We need 480 end caps a year for the road wheels and carrier rollers of a tracked robot, each clamping a bearing's inner ring to a fixed axle and keeping soil out of the wheel that turns round it at up to 360 rpm. With the bearing's outer end face as datum, the inner ring is 20 mm in the bore and 28.6 mm outside, a circlip with a 41.5 mm opening stands 1.75 mm proud, and the wheel's 47 mm bore runs on to 5.9 mm; the axle ends 0.5 mm below the datum with an M10 thread, and the bolt's 6.4 mm head must stay within 21 mm of it.

Two diameters solve the two tasks. A 28 mm boss, 3 mm high, passes through the circlip and presses only on the inner ring, so the bolt's force never reaches the turning parts. Beyond it a 45 mm rim fills the wheel's mouth, with about 1 mm of gap all round when the cap sits central. It sits 1.25 mm clear of the circlip and turns the open mouth into a narrow slit, with no rubbing seal to wear.

The cap is 8 mm thick, so with the bolt head it ends 14.4 mm from the bearing. An 11 mm hole clears the M10 bolt. Nothing else centres the cap, though, so it can sit 0.5 mm to one side. With a 46 mm rim that would use up the whole gap and let the turning wheel rub on the rim; at 45 mm about 0.5 mm is left even with the cap hard over. The rim's outer edge tapers over the last 1.5 mm. Every face is round about one axis, so the part is turned from 48 mm C45 bar and zinc-plated, with no tooling to pay for.

The model, in OpenSCAD:

```openscad
// Axle cap.

$fn = 96;

B3204 = [20, 28.6, 47, 20.6, 2];
SLEEVE_D = 28;
AXLE_CAP_T = 8;
CLEAR_10 = 11;

// The half section of a round piece, from its outside and inside as [diameter, z], going round the section
module revolved(section) {
    rotate_extrude()
        polygon([for (p = section) [p[0] / 2, p[1]]]);
}

// The rim is 2 mm smaller than the wheel's bore, as the bolt's hole lets the cap sit 0.5 mm to one side
AXLE_CAP = [
    [SLEEVE_D - 1, 0],
    [SLEEVE_D, 0.5],
    [SLEEVE_D, 3],
    [B3204[2] - 2, 3],
    [B3204[2] - 2, AXLE_CAP_T - 1.5],
    [B3204[2] - 4, AXLE_CAP_T],
    [CLEAR_10, AXLE_CAP_T],
    [CLEAR_10, 0]
];

revolved(AXLE_CAP);
```
